This is the main body of a small solar-driven vehicle of about 50 g. Positions are from the top of its tail: forward, and down.

- Two 2 mm steel shafts cross it 16.5 and 29.6 forward, 11.7 down. They turn at about 300 rpm or lie still, with about 0.15 N on each side.
- Gears and spacers fill 20 mm of each shaft and need 0.4 mm of end play between the body's inner faces. The larger gear has a tip radius of 10.5, on the rear shaft.
- Collars on the shafts run against the outer faces, 24 apart.
- A removable floor closes the underside and must hold without screws.
- A panel support stands on top, from 44.5 to 73 forward, on an M2 screw at 58.
- Two 1 mm leads enter from above near 39.5. Two leave low on the right between 34 and 39.5.
- Dry outdoor use.
- 1,000 a year, with no budget for a mould.

With no money for a mould, I look for a stock section that already closes with a snap-in floor. PVC cable duct, 24 x 16 with 0.8 mm walls, does. Its lips stand 20.4 apart, which gives the gear sets their 0.4 mm of end play, and ledges inside the lips hold the floor.

I saw off 76 mm, so the roof runs past the panel support, and slant the nose by 16 degrees. The tail is cut back below its top 3.5 mm.

The shafts run in 2.1 mm holes straight through the walls. With 0.15 N on 2 x 0.8 mm, the pressure is 0.1 MPa, so bushes are not needed. The roof's underside is 10.9 above the shafts, 0.4 clear of the larger gear.

The roof gets a 3 mm hole for the two leads and a 2.2 mm hole for the M2 screw. A notch 5.5 long and 1.7 deep in the lips lets the other leads out. The thin walls need a filler bar behind them during milling and drilling.

The part in CadQuery (millimetres):

```python
"""Body channel."""

import math
import cadquery as cq


def tan(degrees):
    return math.tan(math.radians(degrees))


DUCT_W, DUCT_H, WALL = 24, 16, 0.8
CORNER_R = 0.8
CHANNEL_DEPTH = DUCT_H - WALL
SHOULDER, STEP_IN, STEP_DOWN = 11.5, 1, 0.8
LIP_Y = DUCT_W / 2 - STEP_IN - WALL
BARB = 0.5
CATCH_SLOPE = 25  # the barbs' holding face is so far off square, so that the floor can be peeled off
BODY_L, NOSE_SLANT = 76, 16
TAIL_SQUARE, TAIL_SLANT = 3.5, 20
AXLE_X, SHAFT_Z = 16.5, 4.3
SHAFT_HOLE, SCREW_HOLE = 2.1, 2.2
WIRE_HOLE, WIRE_HOLE_X = 3, 39.5
CUT_R = 0.8  # the cutter leaves the inside corners of the lips' notch round
WINDOW_FROM, WINDOW_TO, WINDOW_H = 34, 39.5, 2.5
MODULE = 0.5
SECOND_TEETH = 12
AXLE_TEETH = 40
PINION_SHIFT = 0.2
SECOND_CENTRES = MODULE * ((SECOND_TEETH + AXLE_TEETH) / 2 + PINION_SHIFT)
COUNTER_X = AXLE_X + SECOND_CENTRES
BRACKET_SCREW_X = 58


def both_sides(half):
    """The corners of a symmetric section from those of its left half."""
    return half + [(-y, z) for y, z in reversed(half)]


CATCH_Z = DUCT_H - SHOULDER - STEP_DOWN + WALL / 2  # the ledge that the cover's barbs hold on to
CATCH_TIP_Z = CATCH_Z + BARB * tan(CATCH_SLOPE)
CHANNEL_SECTION = both_sides([
    (DUCT_W / 2, 0), (DUCT_W / 2, -SHOULDER), (LIP_Y + WALL, -SHOULDER - STEP_DOWN), (LIP_Y + WALL, -CHANNEL_DEPTH),
    (LIP_Y, -CHANNEL_DEPTH), (LIP_Y, CATCH_Z - DUCT_H), (LIP_Y + BARB, CATCH_TIP_Z - DUCT_H),
    (DUCT_W / 2 - WALL, CATCH_Z - DUCT_H + STEP_DOWN), (DUCT_W / 2 - WALL, -WALL),
])
NOSE_FOOT = BODY_L - CHANNEL_DEPTH * tan(NOSE_SLANT)
TAIL_FOOT = (CHANNEL_DEPTH - TAIL_SQUARE) * tan(TAIL_SLANT)
BODY_SIDE = [(0, 0), (BODY_L, 0), (NOSE_FOOT, -CHANNEL_DEPTH), (TAIL_FOOT, -CHANNEL_DEPTH), (0, -TAIL_SQUARE)]
LIP_NOTCH = [(WINDOW_TO, -DUCT_H - 1), (WINDOW_TO, WINDOW_H - DUCT_H), (WINDOW_FROM, WINDOW_H - DUCT_H), (WINDOW_FROM, -DUCT_H - 1)]

side = cq.Workplane("XZ").polyline(BODY_SIDE).close().extrude(DUCT_W, both=True)
shaft_holes = (
    cq.Workplane("XZ")
    .pushPoints([(AXLE_X, SHAFT_Z - DUCT_H), (COUNTER_X, SHAFT_Z - DUCT_H)])
    .circle(SHAFT_HOLE / 2)
    .extrude(DUCT_W, both=True)
)
lip_notch = (
    cq.Workplane("XZ")
    .polyline(LIP_NOTCH).close()
    .extrude(DUCT_W, both=True)
    .edges("|Y and >Z").fillet(CUT_R)
)
wire_hole = cq.Workplane("XY").center(WIRE_HOLE_X, 0).circle(WIRE_HOLE / 2).extrude(-WALL)
screw_hole = cq.Workplane("XY").center(BRACKET_SCREW_X, 0).circle(SCREW_HOLE / 2).extrude(-WALL)

channel = (
    cq.Workplane("YZ")
    .polyline(CHANNEL_SECTION).close()
    .extrude(BODY_L)
    .edges("|X and >Z").fillet(CORNER_R)
    .intersect(side)
    .cut(shaft_holes)
    .cut(lip_notch)
    .cut(wire_hole)
    .cut(screw_hole)
)

result = channel
```
